- Ties a drone's arm to the truss below it.
- The arm is a carbon fibre tube, 25.4 mm outside, that must not be drilled here.
- The truss is a pair of plates, 9.5 mm apart between their inner faces, one each side of the arm's centre plane. One M3 bolt crosses both, 23 mm under the arm's axis.
- From 5.5 mm above that bolt, the plates are cut away over 11 mm along the arm.
- Hard landings push up through the truss with as much as 230 N.
- It slides on from the tube's end, before the truss fixes its position.
- 240 a year, for outdoor use.

Since the tube can't be drilled, the collar has to grip it, and the bolt that is already there can do the gripping. I mill a ring with a slit tab below. The tab is 9.5 mm wide and fills the gap between the plates, so tightening the M3 bolt joins the truss and draws the ring shut at once.

The bore is 25.5 mm: 0.1 mm of play lets the ring slide along the arm and turn until the holes line up. Closing that play takes about 0.3 mm of the 1 mm slit.

The ring is 33 mm outside, a wall of 3.75 mm, and 9.5 mm long, so it fits the 11 mm opening. At 230 N the bolt presses on the tab with about 9 MPa, little for 6061. The corners between ring and tab have a 1.75 mm radius, which a small cutter leaves.

CAD program (FreeCAD, mm):

```python
"""Arm collar."""

import math
import FreeCAD as App
import Part
from FreeCAD import Vector

TAB = 9.525  # width of every tab between the truss plates
SLIT, CLAMP_PLAY = 1, 0.1  # a clamp's slit, and the play with which it slides onto its tube before its screw is tightened
CLEAR = {2: 2.2, 3: 3.4, 4: 4.5}  # clearance holes by thread
CUTTER_R = 1.75  # smallest inside corner
ARM_D = 25.4
COLLAR_D = 33
COLLAR_BOLT = 23


def mirrored(p):
    return Vector(p.x, -p.y, p.z)


bore = ARM_D
d = COLLAR_D
length = TAB
bolt = COLLAR_BOLT
bolt_d = CLEAR[3]
tab = TAB

bore_r = (bore + CLAMP_PLAY) / 2
bottom = -(bolt + bolt_d / 2 + 2.8)

# inside corner between the ring and the tab
center_y = tab / 2 + CUTTER_R
center = Vector(0, center_y, -math.sqrt((d / 2 + CUTTER_R) ** 2 - center_y ** 2))
on_tab = Vector(0, tab / 2, center.z)
on_ring = center * (d / 2 / (d / 2 + CUTTER_R))
toward = (on_tab + on_ring) * 0.5 - center
middle = center + toward * (CUTTER_R / toward.Length)

# one side of the slit and the tab
slit_top = Vector(0, SLIT / 2, -math.sqrt(bore_r ** 2 - (SLIT / 2) ** 2))
slit_end = Vector(0, SLIT / 2, bottom)
corner = Vector(0, tab / 2, bottom)

edges = [
    Part.LineSegment(slit_top, slit_end),
    Part.LineSegment(slit_end, corner),
    Part.LineSegment(corner, on_tab),
    Part.Arc(on_tab, middle, on_ring),
    Part.Arc(on_ring, Vector(0, 0, d / 2), mirrored(on_ring)),
    Part.Arc(mirrored(on_ring), mirrored(middle), mirrored(on_tab)),
    Part.LineSegment(mirrored(on_tab), mirrored(corner)),
    Part.LineSegment(mirrored(corner), mirrored(slit_end)),
    Part.LineSegment(mirrored(slit_end), mirrored(slit_top)),
    Part.Arc(mirrored(slit_top), Vector(0, 0, bore_r), slit_top),
]
face = Part.Face(Part.Wire([e.toShape() for e in edges]))
face.translate(Vector(-length / 2, 0, 0))
ring = face.extrude(Vector(length, 0, 0))
ring = ring.cut(Part.makeCylinder(bolt_d / 2, tab, Vector(0, -tab / 2, -bolt), Vector(0, 1, 0)))

result = ring
Part.show(result)
```
